A vernier caliper's hardened beam cannot be marked, so a separate piece must carry its main scales. x is measured from the fixed measuring face, y from the beam's lower edge.

- It is bonded into a recess 17 mm wide (y = 2.5 to 19.5) and 0.5 mm deep, open at both ends of the beam, x = -22 to 398.
- Its face must lie 0.05 mm below the recess's rims, over 0.05 mm of adhesive.
- Its zero must be adjustable along the beam during bonding.
- The vernier edges run at y = 4 (metric) and y = 18 (inch). Both vernier zeros stand at x = 22 when the jaws are closed, and travel 280 mm.
- The metric vernier is 39 mm long and works with 1 mm divisions. The inch vernier is 23.8 mm long and works with sixteenths.
- Coolant, oil and wiping; lines must stay legible without glare.
- 2,000 a year.

The recess depth less adhesive and step leaves 0.4 mm of thickness. I choose hard-rolled nickel silver: it engraves cleanly, resists coolant and needs no hardening that would stretch the scale. It is laser-cut to 419 × 16.8 mm, which leaves 0.5 mm at each end for setting the zero and 0.1 mm at each side.

Both scales are engraved in one clamping, so their zeros agree. The metric scale needs 280 + 39 = 319 mm and gets 320. The inch scale runs 13 inches, beyond the 304 mm it needs.

The lines start at y = 3.5 and 18.5, so each passes 0.5 mm under its vernier edge and no gap shows between them. Longer lines mark every 5 and 10 mm, and the eighths, quarters and whole inches. Without figures, a user would have to count up to 320 lines to take a reading. So figures 2 mm high are engraved just right of the longest lines: centimetres 0 to 32 at y = 7 to 9, and inches 0 to 13 at y = 12.5 to 14.5, where they clear the shorter lines. They are built of single straight strokes, which the same point cuts as it does the lines. The V-grooves are 0.1 mm wide and 0.05 mm deep. Satin chrome cuts glare, and black wiped into the grooves makes the lines stand out.

CAD program (FreeCAD, mm):

```python
"""Scale strip. Graduated face at z = 0."""

from math import radians, tan

import FreeCAD as App
import Part
from FreeCAD import Vector

JAW_W = 22
LENGTH, BEAM_W, LAND = 420, 22, 2.5
TAIL_X, PANEL_W = LENGTH - JAW_W, BEAM_W - 2 * LAND
STRIP_T = 0.4
STRIP_PLAY = 0.2
STRIP_L, STRIP_W, STRIP_X = LENGTH - 1, PANEL_W - STRIP_PLAY, TAIL_X - LENGTH / 2
INCH = 25.4
MM_SCALE = (1, 320, {1: 3, 5: 4.5, 10: 6})
INCH_SCALE = (INCH / 16, 208, {1: 2.5, 2: 3.5, 4: 4.5, 16: 6})
ZERO_X, TICK_Y = 22, 3.5
TICK_W, TICK_ANGLE = 0.1, 90  # engraved with a point and wiped black, not laser-marked
TICK_DEPTH = TICK_W / 2 / tan(radians(TICK_ANGLE / 2))

# Figures right of the longest lines, as strokes of the same point, 1 wide and 2 high
MM_FIGURE_Y, INCH_FIGURE_Y = 7, 12.5
FIGURE_GAP, FIGURE_STEP = 0.5, 1.5  # from the line to the first figure, and from figure to figure
FIGURES = {
    "0": [[(0, 0), (1, 0), (1, 2), (0, 2), (0, 0)]],
    "1": [[(0.1, 1.6), (0.5, 2), (0.5, 0)]],
    "2": [[(0, 2), (1, 2), (1, 1), (0, 1), (0, 0), (1, 0)]],
    "3": [[(0, 2), (1, 2), (1, 0), (0, 0)], [(0, 1), (1, 1)]],
    "4": [[(0, 2), (0, 1), (1, 1)], [(1, 2), (1, 0)]],
    "5": [[(1, 2), (0, 2), (0, 1), (1, 1), (1, 0), (0, 0)]],
    "6": [[(1, 2), (0, 2), (0, 0), (1, 0), (1, 1), (0, 1)]],
    "7": [[(0, 2), (1, 2), (0.4, 0)]],
    "8": [[(0, 0), (1, 0), (1, 2), (0, 2), (0, 0)], [(0, 1), (1, 1)]],
    "9": [[(0, 0), (1, 0), (1, 2), (0, 2), (0, 1), (1, 1)]],
}


def tick_length(i, lengths):
    return max(length for every, length in lengths.items() if i % every == 0)


def v_groove(start, end):
    """A V-groove between two points of the graduated face."""
    along = end - start
    across = Vector(-along.y, along.x, 0).normalize() * TICK_W
    depth = Vector(0, 0, TICK_DEPTH)
    corners = [start - depth, start + across + depth, start - across + depth]
    return Part.Face(Part.makePolygon(corners + corners[:1])).extrude(along)


def ticks(scale, y, way):
    """The V-grooves of a scale: a row along x, each running from y up (way 1) or down (way -1)."""
    pitch, divisions, lengths = scale
    grooves = []
    for i in range(divisions + 1):
        start = Vector(ZERO_X + i * pitch, y, 0)
        grooves.append(v_groove(start, start + Vector(0, way * tick_length(i, lengths), 0)))
    return grooves


def figures(scale, base_y):
    """The V-grooves of a scale's figures: a row along x that numbers the longest lines, standing on base_y."""
    pitch, divisions, lengths = scale
    every = max(lengths)
    grooves = []
    for number in range(divisions // every + 1):
        for place, figure in enumerate(str(number)):
            left = ZERO_X + number * every * pitch + FIGURE_GAP + place * FIGURE_STEP
            for stroke in FIGURES[figure]:
                points = [Vector(left + x, base_y + y, 0) for x, y in stroke]
                for start, end in zip(points, points[1:]):
                    grooves.append(v_groove(start, end))
    return grooves


strip = Part.makeBox(
    STRIP_L, STRIP_W, STRIP_T, Vector(STRIP_X - STRIP_L / 2, (BEAM_W - STRIP_W) / 2, -STRIP_T)
)
strip = strip.cut(ticks(MM_SCALE, TICK_Y, 1))
strip = strip.cut(ticks(INCH_SCALE, BEAM_W - TICK_Y, -1))
strip = strip.cut(figures(MM_SCALE, MM_FIGURE_Y))
strip = strip.cut(figures(INCH_SCALE, INCH_FIGURE_Y))

result = strip.removeSplitter()
Part.show(result)
```
